Two of these carry a pump impeller on a fixed ceramic spindle, one at each end. The pumped acid is the only lubricant.

- Spindle: 9.9 mm, ground alumina; 0.1 mm of play wanted.
- Seat in the glass-filled polypropylene impeller: 16 mm bore, 10.5 mm deep from the end face. Behind it the hole is at least 15.2 mm wide to 15 mm depth, with a flat 6.6 mm from the axis.
- A fixed alumina ring, 19 mm across, takes the thrust. Its face is 3.6 mm from the impeller's end face when centred, and 0.6 mm of that must stay free.
- Speed 2,900 rpm. Loads at the front end, the worse one: 125 N sideways and 134 N along the axis.
- Dilute hydrochloric and sulphuric acid, 0 to 80 °C, always flooded. No metal.
- The part must stay put when the plastic warms and grows.
- It is a wear part, needed 12,000 times a year for new pumps.

The bearing has to run in thin acid against alumina. Bearing carbon does so without oil and is not attacked. It is turned and reamed from rod, and the flat and grooves are milled.

The 10 mm bore is 17 mm long, so 125 N presses with 125 / (10 × 17) = 0.7 MPa. A collar 20 mm across and 3 mm thick takes the thrust in the same piece and leaves the 0.6 mm of float. Its contact with the ring is about 177 mm², or 0.8 MPa.

Two grooves, 1 mm deep, run the length of the bore and meet a groove across the collar. Liquid can flow through even while the collar is pressed against its ring, and it carries the heat away.

The outside is 16.09 mm, a 0.09 mm press in the plastic. Warm plastic grows more than carbon and loosens that grip, so the 15 mm tail has a flat that keeps the bearing from turning. The wall is 3 mm at the seat, since carbon is brittle. Behind the grooves 2 mm of it is left. The tail, which is not pressed in, is thinnest: 1.5 mm at the grooves and at the flat.

CAD program (CadQuery, mm):

```python
"""Sleeve bearing."""

import cadquery as cq

BUSH_BORE = 10
BUSH_D, BUSH_SEAT, BUSH_TAIL_D, BUSH_FLAT, BUSH_L = 16, 10, 15, 6.5, 14
THRUST_D = 20
THRUST_T = 3
FLUSH_W = 3
FLUSH_DEPTH = 1
PLASTIC_FIT = 0.09
UP = (True, True, False)


def turned(*corners):
    """A body about z, from its half section (r, z)."""
    return cq.Workplane("XZ").polyline(corners).close().revolve(360, (0, 0, 0), (0, 1, 0))


def bush_steps():
    """The sleeve bearing's outside, (r, z) from its small end."""
    tail, seat = BUSH_TAIL_D / 2, (BUSH_D + PLASTIC_FIT) / 2
    return [(tail, BUSH_L), (tail, BUSH_SEAT), (seat, BUSH_SEAT - 1), (seat, 0), (THRUST_D / 2, 0), (THRUST_D / 2, -THRUST_T)]


bush = turned((BUSH_BORE / 2, BUSH_L), *bush_steps(), (BUSH_BORE / 2, -THRUST_T))

flat = cq.Workplane("XY", origin=(0, BUSH_FLAT + 2, BUSH_SEAT)).box(BUSH_D, 4, BUSH_L, centered=UP)

# liquid flushes the bore and the thrust face
flutes = (
    cq.Workplane("XY")
    .polarArray(BUSH_BORE / 2 + FLUSH_DEPTH - FLUSH_W / 2, 0, 360, 2)
    .circle(FLUSH_W / 2)
    .extrude(2 * BUSH_L, both=True)
)
groove = cq.Workplane("XY", origin=(0, 0, -THRUST_T)).box(2 * THRUST_D, FLUSH_W, FLUSH_DEPTH, centered=UP)

result = bush.cut(flat).cut(flutes).cut(groove)
```
